This shell half joins the right leg of a toy robot to its pelvis and drives a pushrod as the leg swings ±12°. Quantity: 100,000 a year.

The datum is the hip's axis at the leg's middle; distances count inward, towards the pelvis.
- Pelvis: its wall starts at 18.4. The bearing is 12.15 mm in bore, narrows through a cone between 22.0 and 29.1 to 8.15, and ends at 32.5, where a 2.6 mm screw with a 10 mm washer must hold the leg. A curved slot, 7.4 wide at 13 mm radius, pointing forward, ends the swing.
- Pushrod: an eye of 7.3 bore, 3.4 thick, at 27, 13 mm ahead of the axis.
- Knee: 68 below, on 8 mm journals that stand on cheeks 15.2 from the middle.
- A link with its pivots 17.5 behind hip and knee must pass. The pelvis's boss for its upper pivot, 9 mm across, reaches out to 15.2.
- A lead with a 5.9 by 4.5 mm plug goes through a window in the pelvis, 8.6 to 15 above the axis and 4.5 to 11.4 ahead of it.
- The outer half takes four 2.6 mm screws from this side.

With the other foot held, 20 N at this foot put 105 N on the pushrod.

Moulding the hip's journal and crank pin onto the shell saves two pieces and their fits, and both draw straight inward. The half is injection moulded in ABS with a 2.3 mm wall.

The journal follows the bearing: 12 mm at the root, 8 at the end, cored from behind so that it doesn't sink, with the pilot hole for the washer screw in its tip. It ends at 32.7, 0.2 mm past the bearing, so that the washer doesn't clamp the leg. Two upright ribs, 1.3 mm thick, spread its load into the wall.

The crank pin is 7 mm across with a 3 mm core. The rod's 105 N act 10.2 mm from its root: 105 × 10.2/34 = 32 MPa, against 42 for ABS. The wall round the root needs a test. The pin also stops the leg in its slot.

The knee runs in an 8.15 mm bore. Windows behind hip and knee clear the link and its boss, and one of about 6.8 by 5.3 mm passes the plug. Four wells sink the screws on this hidden side.

The model, in build123d:

```python
"""Thigh inner right. Its origin is the hip's axis at the leg's middle; x runs outward, y ahead, z up.

LEG_X, PELVIS_SIDE, HIP_STEP, HIP_END and ROD_X count from the robot's middle, HIP_Z and KNEE_Z from the ground.
"""

import math
from functools import cache
from build123d import *

HIP_Z = 192
KNEE_Z = 124
LEG_X = 47
THIGH = HIP_Z - KNEE_Z
WALL = 2
THICK_WALL = 2.3  # of this shell
DRAFT = 0.6
LEAN = 0.05  # draft of the skins where they leave a seam
LIP = 1.5  # height of the lip along a seam
LEG_PLAY = 0.15
REACH = 44  # ribs and posts start this far from the seam, and the skin trims them
BACK = Plane.XZ  # its levels count toward the back
SIDE = Plane.YZ  # the leg's middle; its levels count outward
THIGH_SEAM = 0.093  # the seam runs inward toward the hip, mm a mm
THIGH_ROWS = [(17.4, -5, 5, 14, 1.5), (17, -13, 13, 17.5, 4.5), (9.5, -22, 22, 17.5, 19.5), (0, -25, 25, 17.5, 24.5),
              (-11, -26, 25.5, 17.5, 28), (-17, -26, 25.5, 23.5, 28),
              (-24, -26, 25.5, 29.3, 23.5), (-32, -25.5, 24.5, 27.6, 21), (-43, -25, 23, 25.2, 20.2), (-46, -24, 22.6, 24.8, 20.6),
              (-52, -17, 21.6, 24.3, 21.8),
              (-54.6, -14, 21.2, 23, 21), (-55, -13, 21, 14.8, 14.8), (-57, -11.8, 20.6, 14.8, 14.8), (-69, -11, 20, 14.8, 14.8),
              (-70, -10.8, 15.5, 14.8, 14.8), (-76, -9, 14.5, 14.8, 14.8), (-80, -4, 6, 13, 13)]
THIGH_PANEL = [(-14, -35), (9, -35), (7, -68), (-7, -68)]
KNEE_GAP = 15.2  # from the seam to the cheeks
SCREW = 2.6
PILOT = 0.82  # of the screw's diameter
WELL = 5.4
SEAT = 1.8  # a well's floor
THIGH_SCREWS = [(-17.5, -38.5, 0), (13, -28, 0), (9, -48, 1), (-3, 10, -4)]
PELVIS_SIDE = 28.6
JOURNAL = 8  # the knees, and the inner end of each hip
HIP_ROOT, HIP_STEP = 12, (18.5, 25.6)  # the hip's journal at the pelvis wall, and the cone that leads to it
HIP_WEB_Y, HIP_WEB_T = 3, 1.3  # ribs that spread a sideways push on the leg from the hip's boss into the wall
HIP_END = 14.3  # inner end of the hip's journal
HIP_CRANK, HIP_PIN, HIP_PIN_CORE = 13, 7, 3
THIGH_WAY = (4.6, 11.2, 8, 13.1)
ROD_X = 20
LINK_W = 8.5  # half its width at the knee
HIP_WINDOW = (-10.3, -14, 10.5, 3.3)  # front, bottom, top, outer side
KNEE_WINDOW = (-4, -46.5)  # front, top


def eased(line, soft, closed):
    """Poles of the parabolas that round a polyline's corners over soft mm, or wholly if soft is None."""
    poles, legs = [], list(zip(line, line[1:] + line[:closed]))
    for k, (a, b) in enumerate(legs):
        step = (b - a) * (min(soft / (b - a).length, 0.4) if soft else 0.5)
        start = a if k == 0 and not closed else a + step
        end = b if k == len(legs) - 1 and not closed else b - step
        poles += [start, (start + end) / 2, end, b] if soft else [start if k == 0 else end, b]
    return poles + poles[:1] if closed else poles[:-1]


def curve(poles):
    return Wire([Edge.make_bezier(*poles[k:k + 3]) for k in range(0, len(poles) - 2, 2)])


def straight(poles, to):
    return poles + [(poles[-1] + to) / 2, to]


def lofted(sections, soft):
    """The solid through closed sections, rounded from one to the next."""
    columns = [eased(list(column), soft, False) for column in zip(*sections)]
    faces = [Face.make_bezier_surface([column[i:i + 3] for column in columns[j:j + 3]]) for i in range(0, len(columns[0]) - 2, 2)
             for j in range(0, len(columns) - 2, 2)]
    return Solid(Shell(faces + [Face(curve(sections[0])), Face(curve(sections[-1]))])).fix()


def inset(net, wall, closed):
    """A net of points moved inward by wall; its rows run anticlockwise about the way from one to the next."""
    def legs(line, k, closed):
        return [(line[(i + 1) % len(line)] - line[i]).normalized() for i in (k - 1, k) if closed or 0 <= i < len(line) - 1]

    def moved(i, j):
        normals = [a.cross(b).normalized() for a in legs(net[i], j, closed) for b in legs([row[j] for row in net], i, False)]
        mean = sum(normals, Vector()).normalized()
        return net[i][j] - mean * (wall * len(normals) / sum(mean.dot(n) for n in normals))

    return [[moved(i, j) for j in range(len(row))] for i, row in enumerate(net)]


def past(wall):
    """How far a body runs on past its seam: the room inside a shell also shapes the lip."""
    return LIP + 1 if wall >= WALL else 0.3 + wall / 5


def winding(corners):
    """1 if a polygon runs anticlockwise, else -1."""
    return 1 if sum(a[0] * b[1] - a[1] * b[0] for a, b in zip(corners, corners[1:] + corners[:1])) > 0 else -1


def limb_net(side, rows, wall, full, slant, beyond):
    net = []
    for along, u0, u1, *sizes in rows:
        v0, v, v1 = along if isinstance(along, tuple) else (along,) * 3
        seam = side * slant(v)
        high = sizes[side > 0] - seam
        band0, bevel0, band1, bevel1 = sizes[2:] or (full * high, (1 - full) * (u1 - u0) / 2) * 2
        corners = [(u1, v1, 0), (u1 - LEAN * band1, v1, band1), (u1 - bevel1, v, high), (u0 + bevel0, v, high),
                   (u0 + LEAN * band0, v0, band0), (u0, v0, 0)]
        net.append([Vector(a, b, c + seam) for a, b, c in corners])
    ends, net = (net[0], net[-1]), inset(net, wall, False)
    for row in net:
        for j in (0, -1):
            row[j] = Vector(row[j].X, row[j].Y, side * slant(row[j].Y) - beyond)
    for k, way, (a, *_, b) in zip((0, -1), (-1, 1), ends):  # the flat ends, with their draft
        net[k] = [Vector(p.X, a.Y + (b.Y - a.Y) * (p.X - a.X) / (b.X - a.X) + way * (wall + (p.Z - a.Z) * LEAN / 4), p.Z) for p in net[k]]
    return net


def limb(plane, side, rows, wall=0, soft=None, full=0.42, slant=lambda v: 0):
    """One half of a limb, through rows from the top down; with wall, the room inside it. full: 0.42 is an ellipse."""
    sections = [eased([plane.from_local_coords((p.X, p.Y, side * p.Z)) for p in row], soft, False)
                for row in limb_net(side, rows, wall, full, slant, past(wall))]
    return lofted([straight(poles, poles[0]) for poles in sections], soft)


def limb_rim(plane, rows, wall, soft=None, full=0.42, slant=lambda v: 0):
    """The limb's outline on the seam, wall further in."""
    net = limb_net(1, rows, wall, full, slant, 0)
    down, up = (eased([plane.from_local_coords((row[j].X, row[j].Y, slant(row[j].Y))) for row in net], soft, False) for j in (0, -1))
    return Face(curve(straight(straight(down, up[-1]) + up[-2::-1], down[0])))


def turned(plane, at, *steps):
    """A round body about the plane's normal through at: (diameter, level) from one end to the other."""
    profile = Wire.make_polygon([(0, 0, steps[0][1]), *((d / 2, 0, level) for d, level in steps), (0, 0, steps[-1][1])])
    return plane * Pos(*at) * Rot(Z=37) * Solid.revolve(Face(profile), 360, Axis.Z)


def post(plane, at, d, tip, root, draft=DRAFT):
    """A round post or hole, d across at its tip and wider by its draft toward its root."""
    return turned(plane, at, (d, tip), (d + 2 * abs(root - tip) * math.tan(math.radians(draft)), root))


def pilot(plane, at, mouth, end, screw=SCREW):
    """The hole in which a screw forms its thread, with a lead-in; it narrows by its draft."""
    way, narrow = math.copysign(1, end - mouth), 2 * abs(end - mouth) * math.tan(math.radians(DRAFT))
    return turned(plane, at, (screw + 0.2, mouth), (PILOT * screw, mouth + way * 0.4), (PILOT * screw - narrow, end))


def grown(corners, by):
    """A polygon with every side moved outward."""
    normals = [Vector(b[1] - a[1], a[0] - b[0]).normalized() * winding(corners) for a, b in zip(corners, corners[1:] + corners[:1])]
    return [tuple(Vector(*p) + (m + n) * (by / (1 + m.dot(n))))[:2] for p, m, n in zip(corners, normals[-1:] + normals, normals)]


def pad(plane, outline, root, tip, draft=DRAFT):
    """A prism on an outline (a sketch, or a polygon's corners), which narrows by its draft from root to tip."""
    face, high = Face(Wire.make_polygon(outline[::winding(outline)])) if isinstance(outline, list) else outline.faces()[0], abs(tip - root)
    prism = Solid.extrude_taper(face, (0, 0, high), draft) if draft else Solid.extrude(face, (0, 0, high))
    return plane.offset(root) * (prism if tip > root else prism.mirror(Plane.XY))


def box(u0, u1, v0, v1):
    return [(u0, v0), (u1, v0), (u1, v1), (u0, v1)]


def rib(plane, u0, u1, v0, v1, tip, root=REACH):
    """A rib or block of that size at its tip, thicker by its draft toward the wall."""
    return pad(plane, grown(box(u0, u1, v0, v1), abs(root - tip) * math.tan(math.radians(DRAFT))), root, tip)


def boss(plane, at, tip, root=REACH, screw=SCREW):
    """A post for a thread-forming screw, cored down to the wall."""
    return post(plane, at, screw + 2.8, tip, root) - pilot(plane, at, tip, root, screw)


def screw_posts(plane, side, head_side, screws):
    """On the side of the heads, the walls of their wells; on the other, the bosses."""
    return [post(plane, (u, v), WELL + 2.8, meet, side * REACH) if side == head_side else boss(plane, (u, v), meet, side * REACH)
            for u, v, meet in screws]


def wells(plane, side, screws, flare=1.2):
    """The wells that sink the heads, each with the hole in its floor."""
    return [turned(plane, (u, v), (SCREW + 0.3, meet - side * 0.3), (SCREW + 0.3, meet + side * SEAT), (WELL, meet + side * SEAT),
                   (WELL + flare, meet + side * 56)) for u, v, meet in screws]


def half_shell(seam, side, skin, rim, inside, lipped, pull=None, wall=WALL):
    """One half of a shell: its skin less its room, with what stands inside it, and a lip or the rebate for one."""
    own, other = (Keep.TOP, Keep.BOTTOM)[::side]
    pull = Vector(pull or seam.z_dir) * side
    with BuildPart() as room:
        add(skin(side, wall))
        add(inside, mode=Mode.SUBTRACT)
    with BuildPart() as shell:
        add(skin(side))
        split(bisect_by=seam, keep=own)
        if lipped:
            extrude(rim(wall / 2 + 0.05) - rim(wall + 0.6), LIP, -pull)
        else:
            extrude(rim(wall / 2) - rim(wall + 0.7), LIP + 0.2, pull, mode=Mode.SUBTRACT)
        add(room.part, mode=Mode.SUBTRACT)
        for solid in inside.solids():
            if min(side * seam.to_local_coords(v.center()).Z for v in solid.vertices()) < -0.2:
                add(solid.split(seam, other))  # what reaches into the other half
    return shell.part


def thigh_slant(v):
    return -THIGH_SEAM * (v + THIGH)


@cache
def thigh_skin(side, wall=0):
    with BuildPart() as skin:
        add(limb(SIDE, side, THIGH_ROWS, wall, full=0.58, slant=thigh_slant))
        if not wall:  # the panel above the knee
            add(limb(SIDE, side, THIGH_ROWS[5:11] + [(-60, *THIGH_ROWS[13][1:]), (-68, *THIGH_ROWS[14][1:])], -0.9, full=0.58,
                     slant=thigh_slant) & pad(BACK, THIGH_PANEL, -8, -REACH, 0))
    return skin.part


def hip_web(y, low, high, tip, root):
    return rib(SIDE, y - HIP_WEB_T / 2, y + HIP_WEB_T / 2, low, high, tip, root)


THIGH_PLANE = Plane((0, 0, -THIGH), x_dir=(0, 1, 0), z_dir=(1, 0, THIGH_SEAM))


def thigh_openings(side):
    """The windows in which the link shows, behind hip and knee."""
    front, bottom, top, outer = HIP_WINDOW
    return [pad(SIDE, box(-30, front, bottom, top), -11 if side > 0 else 2, outer if side > 0 else -24),
            pad(SIDE, box(-30, KNEE_WINDOW[0], -THIGH - 16, KNEE_WINDOW[1]), -5 * side, side * (LINK_W + 0.5))]


def knee_bore(side):
    return turned(SIDE, (0, -THIGH),
                  *[(JOURNAL + d, side * x)
                    for d, x in ((LEG_PLAY - 0.13, LINK_W), (LEG_PLAY, KNEE_GAP - 1), (1.4, KNEE_GAP - 0.4), (1.4, KNEE_GAP + 1))])


def thigh_wells():
    return wells(SIDE, -1, THIGH_SCREWS, 1.8)


def hip_cores():
    """The journal's core and pilot, the crank pin's core, and the window for the leg's lead."""
    return [turned(SIDE, (0, 0), (HIP_ROOT - 4.6, -7), (HIP_ROOT - 5, HIP_STEP[1] + 1 - LEG_X), (4.1, HIP_END + 8.4 - LEG_X),
                   (PILOT * SCREW, HIP_END + 8 - LEG_X), (PILOT * SCREW - 0.16, HIP_END - 0.3 - LEG_X)),
            post(SIDE, (HIP_CRANK, 0), HIP_PIN_CORE, ROD_X - 1.5 - LEG_X, -10), pad(SIDE, grown(box(*THIGH_WAY), 0.1), -8, -18)]


def thigh_half(side):
    with BuildPart() as inside:
        add(screw_posts(SIDE, side, -1, THIGH_SCREWS))
        add(post(SIDE, (0, -THIGH), JOURNAL + 3.4, side * (LINK_W + 1), side * 20))
        if side < 0:
            add([post(SIDE, (0, 0), HIP_ROOT - 1.4, -8.2, -24), *[hip_web(y, -18, 20, -8.6, -30) for y in (-HIP_WEB_Y, HIP_WEB_Y)]])
    with BuildPart() as shell:
        add(half_shell(THIGH_PLANE, side, thigh_skin, lambda wall: limb_rim(SIDE, THIGH_ROWS, wall, full=0.58, slant=thigh_slant),
                       inside.part, side > 0, (1, 0, 0), THICK_WALL))
        if side < 0:  # the hip's journal and the crank pin
            face, end, tip = PELVIS_SIDE + 0.2 - LEG_X, HIP_END - LEG_X, ROD_X - 3.5 - LEG_X
            add(turned(SIDE, (0, 0), (HIP_ROOT + 4.4, -16), (HIP_ROOT + 4, face), (HIP_ROOT + 0.05, face),
                       (HIP_ROOT - 0.05, HIP_STEP[1] - LEG_X), (JOURNAL + 0.05, HIP_STEP[0] - LEG_X), (JOURNAL - 0.05, end + 0.5),
                       (JOURNAL - 1.1, end)))
            add(turned(SIDE, (HIP_CRANK, 0), (HIP_PIN + 0.2, -15), (HIP_PIN - 0.1, tip + 0.4), (HIP_PIN - 0.9, tip)))
            add(hip_cores() + thigh_wells(), mode=Mode.SUBTRACT)
        add(thigh_openings(side) + [knee_bore(side)], mode=Mode.SUBTRACT)
    return shell.part


@cache
def make_thigh_inner_right():
    return thigh_half(-1)


result = make_thigh_inner_right()
```
